Where a drone's arm meets its body, a thin lid has to be held down on a foam gasket, and two screws need this part to spread their force; 200 a year, outdoors. The lid is 1.5 mm laminate with a straight edge 104 mm long. From the middle of that edge, x pointing outward, two M4 screws 16 mm long pass through lid and part at x = -16, y = ±37 into threads 10 mm deep, and the gasket lies within 5.5 mm of the edge. The lid's next screw heads are at x = -61.5, y = ±37 and at x = -32, y = 76.

Two screw heads alone would hold the thin lid at two points, 74 mm apart. A stiff bar holds it along a line as well. I make it 124 mm long, 10 mm past each end of the edge, and 25 mm wide, from 3 mm outside the edge to 22 mm inside, which covers the gasket and the screws.

It is milled from 6061, 6 mm thick. The screws then pass 7.5 mm of bar and lid and have 8.5 mm left for the thread.

A solid bar would carry useless weight, so three pockets, 5 mm deep, open on the underside. They leave a 3 mm rim, a 1 mm roof and a solid bridge 10 mm wide at each screw. The bridges and the rear rim press on the lid; the front rim overhangs it, so the foam between the bridges needs a leak test. The top edges have a 2 mm bevel.

The part in CadQuery (millimetres):

```python
"""Cap bar."""

import cadquery as cq

CLEAR = {2.2: 2.5, 2.5: 2.9, 2.9: 3.4, 3: 3.4, 4: 4.5, 5: 5.5}      # clearance holes
WEB_Y = 37
BLOCK_SCREW_XS = (-16, -61.5)
BAR_L, BAR_BACK, BAR_FRONT, BAR_T = 124, -22, 3, 6
BAR_POCKETS, BAR_POCKET_W, BAR_POCKET_DEPTH = ((-50.5, 17), (0, 64), (50.5, 17)), 19, 5         # middle and length
BLOCK_SCREWS = [(x, y) for x in BLOCK_SCREW_XS for y in (-WEB_Y, WEB_Y)]

bar = (
    cq.Workplane("XY")
    .center((BAR_BACK + BAR_FRONT) / 2, 0)
    .rect(BAR_FRONT - BAR_BACK, BAR_L)
    .extrude(BAR_T)
    .edges("|Z").fillet(3)
    .faces(">Z").edges().chamfer(2)
)

for y, length in BAR_POCKETS:
    pocket = (
        cq.Workplane("XY")
        .center((BAR_BACK + BAR_FRONT) / 2, y)
        .rect(BAR_POCKET_W, length)
        .extrude(BAR_POCKET_DEPTH)
        .edges("|Z").fillet(4.5)
    )
    bar = bar.cut(pocket)

bar = (
    bar.faces(">Z").workplane(origin=(0, 0, 0))
    .pushPoints(BLOCK_SCREWS[:2])
    .hole(CLEAR[4])
)

result = bar
```
